Please design the lid over the radio at the rear of a quadcopter. It has to pass 2.4 GHz, because an adhesive antenna, 28 x 4.4, sticks to its inside at y 104.7. Positions are from the craft's centre, z from the belly, rear +y.

- The metal plate around it has its underside at z 34.2 and its top at 35. Its cut-out runs from (±4, 80.5) to (±25, 101.5), then straight back.
- The pod's wall below ends at z 33. It follows the cut-out's front and slanted edges about 1.1 mm outside them, but its straight sides stand at x ±24.7, 0.3 mm inside the cut-out. The cage's rear wall offers a seat at z 33.8, 50 wide, from y 107.5 out to y 109.
- A power key, 12.4 across with a 14.4 flange whose top is at z 33.4, moves at (0, 92.5).
- An infrared board, 1 thick from y 100.7, has its top edge at z 28.9 and must not climb out.
- Warm air from 2.9 W of electronics must escape along the slanted walls.

Loads are only those of handling. 40,000 a year.

An antenna rules out metal, so the cap is moulded in PC-ABS, parted under its show plate.

It needs no screws. A flange from z 33 to 34.2 fills the space between the pod's wall and the metal plate, and reaches about 1.1 mm under the plate's slanted edges. The show plate, 1.2 mm thick, fills the cut-out flush with about 0.15 mm of play, and its rear rests on the cage.

The key's hole is 12.8 mm, which leaves 0.2 mm round the key and still holds its 14.4 mm flange captive. The hole is chamfered underneath.

Two ribs, 0.7 mm thick at the root, reach down to z 29.2. They stop 0.3 mm above the infrared board, so it can't leave its slots and isn't squeezed either. Their root is about 0.6 of the 1.2 mm show plate above them. Ribs of 1.3 mm would be thicker than the plate, and would leave sink marks on its face.

Each slanted side of the flange has two gaps 10.5 mm long, and the warm air leaves through them under the metal plate.

The model, in FreeCAD:

```python
"""Rear cap."""

import math
import FreeCAD as App
import Part
from FreeCAD import Vector

DRAFT = 0.6
PLAY = 0.15  # a side, where a board or module slides into a moulding
PCB = 1.0
HALF = 110
HEIGHT = 35
SHEET = 0.8
TOP = HEIGHT - SHEET  # underside of the top frame, the metal plate around the cap
SEAT = 33  # top of the pod's wall, on which the flange stands
RIM_BULGE = 1
RECESS_END, NEST = 107.6, 0.4  # the walls' inner faces; play a side between cage and lower frame, for unequal shrinkage
POD_END = RECESS_END - NEST  # the flange ends 0.4 short of this
WALL_HALF = 25
CAP_TIP, CAP_SHOULDER, CAP_UNDER = (4, 80.5), (WALL_HALF, 101.5), HEIGHT - 1.2
BASE = 1  # the pod's wall starts at this height, and leans inward by DRAFT from here up
POD_TIP, POD_SHOULDER = (4.5, 79), (WALL_HALF, 99.5)
SHELF_Z = 18.9  # the front and rear infrared boards stand on it
CAP_VENTS = [(62, 72.5), (75, 85.5)]  # from and to, along the rear pod's slanted walls
IR_BOARD, IR_BACK = (19, 10), 100.7
BUTTON_Y = 92.5
BUTTON_D = 12.4


def tan(degrees):
    return math.tan(math.radians(degrees))


def polar(r, degrees):
    return r * math.cos(math.radians(degrees)), r * math.sin(math.radians(degrees))


def turned(points, degrees):
    c, s = polar(1, degrees)
    return [(x * c - y * s, x * s + y * c) for x, y in points]


def about_y(half):
    """An outline that is symmetric about the y axis, from its right half."""
    return list(half) + [(-x, y) for x, y in half[::-1] if x]


def rect(x0, x1, y0, y1):
    return [(x0, y0), (x1, y0), (x1, y1), (x0, y1)]


def outline(points, z):
    """A closed wire through corners (x, y), at the level z."""
    return Part.makePolygon([Vector(x, y, z) for x, y in points + points[:1]])


def prism(points, z0, z1):
    """Extrudes an outline from the level z0 up to the level z1."""
    return Part.Face(outline(points, z0)).extrude(Vector(0, 0, z1 - z0))


def rib(x0, x1, y0, y1, root, tip):
    """A rectangular rib from the level root to the level tip, narrowing by its draft."""
    d = abs(tip - root) * tan(DRAFT)
    wires = [outline(rect(x0, x1, y0, y1), root), outline(rect(x0 + d, x1 - d, y0 + d, y1 - d), tip)]
    return Part.makeLoft(wires, True, True)


def flipped(points, sx=1):
    return [(x * sx, y) for x, y in points]


def pod(corners, end):
    return about_y([*corners, (corners[-1][0], end)])


lean, end = (SEAT - BASE) * tan(DRAFT), POD_END - 0.4
plate = [(CAP_TIP[0] - 0.05, CAP_TIP[1] + 0.15), (CAP_SHOULDER[0] - 0.15, CAP_SHOULDER[1] + 0.05)]

cap = prism(pod([(POD_TIP[0] - 0.1, POD_TIP[1] + lean), (POD_SHOULDER[0] - lean, POD_SHOULDER[1] + 0.1)], end), SEAT, TOP)
cap = cap.cut(prism(pod([(3.5, 82), (23, 101.5)], end + 1), SEAT, CAP_UNDER))
for s in (1, -1):
    for start, stop in CAP_VENTS:  # gaps in the flange, under the top frame's border
        cap = cap.cut(prism(flipped(turned(rect(start, stop, 50, 56), 45), s), SEAT, TOP))

top = prism(pod(plate, HALF - RIM_BULGE), CAP_UNDER, HEIGHT)
upright = [e for e in top.Edges if abs(e.CenterOfMass.z - (CAP_UNDER + HEIGHT) / 2) < 0.01]
top = top.makeFillet(0.9, upright)

ribs = []
for x in (-6, 6):  # they hold the infrared board down, and are thin at the root against sink marks on the plate
    ribs.append(rib(x - 0.35, x + 0.35, IR_BACK - 0.4, IR_BACK + PCB + 0.4, CAP_UNDER, SHELF_Z + IR_BOARD[1] + 2 * PLAY))
cap = cap.fuse(top).removeSplitter().multiFuse(ribs)

r = (BUTTON_D + 0.4) / 2
cap = cap.cut(Part.makeCylinder(r, HEIGHT - SEAT, Vector(0, BUTTON_Y, SEAT)))
cap = cap.cut(Part.makeCone(r + 0.3 * tan(45), r, 0.3, Vector(0, BUTTON_Y, CAP_UNDER)))

result = cap.removeSplitter()
Part.show(result)
```
